Four of these hang a battery and load tray between the legs of a quadcopter, one on each leg, at a height that is set during assembly. The leg is a plain 20 mm carbon tube that leans 21° from upright, with its foot outward. Taking a point on the leg's axis as datum, the tray's upper face is level and 3 mm below it, and an upright M4 bolt through the tray stands 36.4 mm inward, 12 mm from the tray's edge. A hard landing puts 60 N down on that bolt; the leg must not be drilled, the aircraft works in rain, and we need 800 brackets a year.

The leg may not be drilled and the height must be adjustable, so the bracket grips by friction. The range is small, though: the legs spread by 0.38 mm for each mm down, and the bolt has 0.25 mm of play each way in this hole and as much in the tray's, which allows 1.3 mm up or down. A tray that is to hang lower or higher needs its holes 0.38 mm further out or in for each mm. A collar of 25 mm outside and 20.1 mm bore is slit on one side, and an M3 screw in a lug closes it.

From the collar a level arm, 14 mm wide and 6 mm thick, runs inward at 21° from square to the bore. Its underside is the tray's seat. A foot as high as the collar, 14 mm, backs it up to 21 mm from the leg's axis. There 60 N × 15 mm = 0.9 N m over 84 mm³ gives 11 MPa, which is light work for 6061-T6. The arm ends about 7.5 mm beyond the centre of the 4.5 mm bolt hole.

I mill it, with inside corners of 3.2 mm radius that an end mill leaves by itself, then tumble and anodise it. The lug stands to the side, clear of the tray bolt, and the same shape fits all four legs.

The model, in CadQuery:

```python
"""Tray bracket. The origin is the datum on the leg's axis; z runs up the leaning leg, and +x outward."""

import math
import cadquery as cq

CLEAR = {3: 3.4, 4: 4.5}  # clearance holes, ISO 273 medium
CLAMP_PLAY = 0.1  # of a tube in its seat before it is pinched
SLIT = 1.5
PINCH_M = 3
LEG_D = 20
LEG_X = 134
LEG_SPLAY = 21
BRACKET_AT = 202
COLLAR_D, LUG_W, LUG_REACH, LUG_SCREW, LUG_BLEND = 25, 12, 21, 16.5, 3.2
BRACKET_H, BRACKET_ARM_W, BRACKET_ARM_T, BRACKET_END_R = 14, 14, 6, 6.5
SPLAY = math.radians(LEG_SPLAY)
TRAY_BOLT_X = 170
BRACKET_REACH = LEG_X + BRACKET_AT * math.sin(SPLAY) - TRAY_BOLT_X


def collar_section(height):
    """A pinch collar round a leg, with its lug."""
    lug = cq.Workplane("XY").center(0, LUG_REACH / 2).rect(LUG_W, LUG_REACH).extrude(height, both=True)
    return cq.Workplane("XY").circle(COLLAR_D / 2).extrude(height, both=True).union(lug)


MOUNT_FACE = cq.Plane(origin=(0, 0, 0), xDir=(math.cos(SPLAY), 0, -math.sin(SPLAY)), normal=(math.sin(SPLAY), 0, math.cos(SPLAY)))  # level in the product

length = BRACKET_REACH + BRACKET_END_R + 1
arm_x = length * math.cos(SPLAY)
side_w = COLLAR_D + 4 * LUG_BLEND

arm = (
    cq.Workplane("XY")
    .center(-arm_x / 2, 0)
    .rect(arm_x, BRACKET_ARM_W)
    .extrude(length, both=True)
    .edges("|Z and <X")
    .fillet(BRACKET_END_R)
)
# the inside corners lie where the lug and the arm meet the collar
plan = (
    collar_section(length)
    .union(arm)
    .edges("|Z")
    .edges(cq.selectors.BoxSelector((-COLLAR_D / 2, -COLLAR_D / 2, -1), (LUG_W / 2 + 1, COLLAR_D / 2, 1)))
    .fillet(LUG_BLEND)
)

leaning = cq.Workplane(MOUNT_FACE).center(-length, 0).box(2 * length, 4 * LUG_REACH, BRACKET_ARM_T)
side = (
    cq.Workplane("XZ")
    .rect(side_w, BRACKET_H)
    .extrude(2 * LUG_REACH, both=True)
    .union(leaning)
    .edges("|Y")
    .edges(cq.selectors.BoxSelector((-side_w / 2 - 1, -1, 0), (0, 1, BRACKET_H / 2 + 1)))
    .fillet(LUG_BLEND)
)

bore = cq.Workplane("XY").circle((LEG_D + CLAMP_PLAY) / 2).extrude(length, both=True)
slit = cq.Workplane("XY").box(SLIT, 2 * LUG_REACH, 2 * BRACKET_H, centered=(True, False, True))

# clearance down to the slit, thread beyond it
pinch = cq.Workplane("YZ", origin=(0, LUG_SCREW, 0))
pinch_clear = pinch.circle(CLEAR[PINCH_M] / 2).extrude(LUG_W)
pinch_thread = pinch.circle(PINCH_M / 2).extrude(-LUG_W, combine=False)

tray_bolt = (
    cq.Workplane(MOUNT_FACE)
    .center(-BRACKET_REACH, 0)
    .circle(CLEAR[4] / 2)
    .extrude(BRACKET_ARM_T, both=True)
)

result = (
    plan.intersect(side)
    .cut(bore)
    .cut(slit)
    .cut(pinch_clear)
    .cut(pinch_thread)
    .cut(tray_bolt)
)
```
